A welding torch hangs below a robot's holder plate, leaning 33° and set to one side. This bracket joins the two. 1,500 a year, one per robot.

Datum: the middle of the plate's lower face, z up; the torch leans in the x–z plane.
- Plate: two M6 screws at x = ±7, 8 mm proud, and two 4 mm dowels at x = ±14, 5 mm proud.
- Torch collar: its upper face is square to the torch. It meets the torch's axis at x = 51.7, z = −71.3, and is 24 mm wide. Measured on it from that axis toward the plate, two M6 screws stand at 39 and 53 mm. Two 4 mm dowels stand 4 mm to either side of the middle: at 34 mm on the side of y = +4, and at 58 mm on that of y = −4. Screws and dowels are as far proud as the plate's, 8 and 5 mm.
- Above the collar the torch body is Ø44.

The torch tip is 285 mm below the plate and may be knocked with 100 N from any side. After a torch change the tip must come back to the same place. Heat and spatter are normal.

The tip has to return to its place, so both end faces must be true to each other. One piece milled from 6061-T6 plate does that better than a bent or welded bracket, and dowel holes at each face fix the angle.

The outline is an elbow. The upper face is 36 mm long and the lower one 32 mm, tilted by 33°. The side next to the torch runs parallel to it, 8 mm clear of the body.

The thickness is 16 mm, set by a sideways knock. At the plate 100 N × 0.285 m makes 28.5 N·m. Two M6 screws at 9 kN each keep a 16 mm wide face shut up to 18,000 × 0.016 / 6 = 48 N·m. Bending there is about 19 MPa. The neck below narrows to about 25 mm and is mostly twisted. There 26 N·m of twist and 12 N·m of bending make about 17 MPa of shear and 11 MPa of bending, together as hard on the metal as 32 MPa of plain tension. 6061-T6 yields at about 240 MPa.

Each face has two M6 threads 10 mm deep and two dowel holes 6 mm deep. The outer corner next to the torch has a 15 mm radius.

The model, in FreeCAD:

```python
"""Torch crank."""

import FreeCAD as App
import Part
from FreeCAD import Vector

SLIP = 0.02  # a side, round the dowels
THREAD_PITCH = {2: 0.4, 3: 0.5, 4: 0.7, 5: 0.8, 6: 1, 8: 1.25}
TEACH_LENGTH = 48
SPACER_LENGTH = 78
INSULATOR_LENGTH = 36
HOLDER_THICK = 12
HOLDER_PIN = 4
HOLDER_PIN_DEPTH = 6
HOLDER_DROP = TEACH_LENGTH + SPACER_LENGTH + INSULATOR_LENGTH
TORCH_ANGLE, TORCH_CROSSING, TORCH_GRIP = 33, 325, 95  # the torch's axis crosses the z axis 325 below the robot's flange, which is 174 above the datum; the collar's upper face is 95 up the torch from there
COLLAR_R = 29
COLLAR_TAIL = 62
COLLAR_SCREWS = (39, 53)
CRANK_THICK = 16
CRANK_SCREWS = (-7, 7)
CRANK_PINS, COLLAR_PINS = ((-14, 0, 0), (14, 0, 0)), ((-34, 4, 0), (-58, -4, 0))
OVER = App.Placement(Vector(0, 0, 0), App.Rotation(Vector(1, 0, 0), 180))


def pos(x, y, z):
    return App.Placement(Vector(x, y, z), App.Rotation())


def section(corners, thick):
    """A section in the XZ plane, extruded to thick about it. A corner is (r, z); a third number is its chamfer or, if negative, its radius."""
    points = [Vector(c[0], -thick / 2, c[1]) for c in corners]
    face = Part.Face(Part.makePolygon(points + points[:1]))
    solid = face.extrude(Vector(0, thick, 0))
    for r, z, size in (c for c in corners if len(c) == 3):
        corner = min(solid.Edges, key=lambda e: e.CenterOfMass.distanceToPoint(Vector(r, 0, z)))
        solid = solid.makeChamfer(size, [corner]) if size > 0 else solid.makeFillet(-size, [corner])
    return solid


def tap_drill_depth(d, depth):
    return depth + 2 * THREAD_PITCH[d]


def tapped(d, depth):
    """A blind tapped hole, from z = 0 downward."""
    drill_depth = tap_drill_depth(d, depth)
    thread = Part.makeCylinder(d / 2, depth, Vector(0, 0, -depth))
    drill = Part.makeCylinder((d - THREAD_PITCH[d]) / 2, drill_depth, Vector(0, 0, -drill_depth))
    return thread.fuse(drill).removeSplitter()


TORCH_PLACE = (
    pos(0, 0, HOLDER_DROP + HOLDER_THICK - TORCH_CROSSING)
    * App.Placement(Vector(0, 0, 0), App.Rotation(Vector(0, 1, 0), TORCH_ANGLE))
    * pos(0, 0, TORCH_GRIP)
)


def crank_outline():
    near, far = (TORCH_PLACE * pos(-x, 0, 0) for x in (COLLAR_R + 1, COLLAR_TAIL))
    flat = lambda place: (place.Base.x, place.Base.z)
    return [(-18, 0), (-18, -14, -8), (*flat(far * pos(0, 0, 12)), -6), flat(far), flat(near), (*flat(near * pos(0, 0, 30)), -15), (18, -6, -6), (18, 0)]


def crank_pin_places():
    return [*[pos(*at) for at in CRANK_PINS], *[TORCH_PLACE * pos(*at) * OVER for at in COLLAR_PINS]]


def make_torch_crank():
    crank = section(crank_outline(), CRANK_THICK)
    screw = tapped(6, 10)
    for place in [*[pos(x, 0, 0) for x in CRANK_SCREWS], *[TORCH_PLACE * pos(-x, 0, 0) * OVER for x in COLLAR_SCREWS]]:
        crank = crank.cut(screw.transformed(place.toMatrix()))
    pin = Part.makeCylinder(HOLDER_PIN / 2 + SLIP, HOLDER_PIN_DEPTH, Vector(0, 0, -HOLDER_PIN_DEPTH))
    for place in crank_pin_places():
        crank = crank.cut(pin.transformed(place.toMatrix()))
    return crank.removeSplitter()


result = make_torch_crank()
Part.show(result)
```
